Small job: the cross pin that joins a gas spring to the hollow arm of a truck's tiller.

The arm is 60 mm wide. Two steel sleeves with 8.1 mm bores are fixed in it, in line, flush with its outer faces. One is 37.5 mm long, the other 13.5 mm. The spring's eye sits in the 9 mm gap between them; it is 8 mm wide with an 8.05 mm bore.

The spring pushes with 750 N; design for 1 kN. The eye rocks on the pin each time the arm is lowered, many times a shift when the truck is driven by hand.

The pin goes in from the long sleeve's side once the eye is in place. It must come out again when the spring is changed, with hand tools only and without play that rattles. We need 200 a year.

The bores fix the shank, so what remains is how to hold the pin and what to make it of. I turn it from C45 bar and blacken it. C45 wears better than mild steel under the rocking eye and costs little more.

The shank is 7.97 mm, which leaves 0.08 mm in the eye. Load is no problem. In double shear, 1,000 / (2 x 50) = 10 MPa. Bending over the 9 mm gap stays under 1,000 x 9 / 4 / 50 = 45 MPa.

A head of 12 mm diameter and 2 mm height stops the pin at the long sleeve. On the far side a 6 mm groove takes a snap-on retaining clip, which comes off with a screwdriver. The groove begins 60.2 mm from the head, so the pin has at most 0.25 mm of end play in the 60 mm arm. It is 0.75 mm wide for a 0.7 mm clip. The end is chamfered, so that it finds the eye and the second sleeve.

The part in CadQuery (millimetres):

```python
"""Spring pin."""

import cadquery as cq

ARM_W = 60


def clip_end(z, way):
    """The end of an 8 mm pin with its DIN 6799 groove, from z outward."""
    return [(7.97, z), (6, z), (6, z + 0.75 * way), (7.97, z + 0.75 * way), (7.97, z + 2.5 * way), (7, z + 3 * way), (0, z + 3 * way)]


def turned(*corners):
    """A profile of (diameter, z) revolved about z."""
    return (
        cq.Workplane("XZ")
        .polyline([(d / 2, z) for d, z in corners])
        .close()
        .revolve(360, (0, 0, 0), (0, 1, 0))
    )


pin = turned((0, -2), (11, -2), (12, -1.5), (12, 0), (7.97, 0), *clip_end(ARM_W + 0.2, 1))

result = pin
```
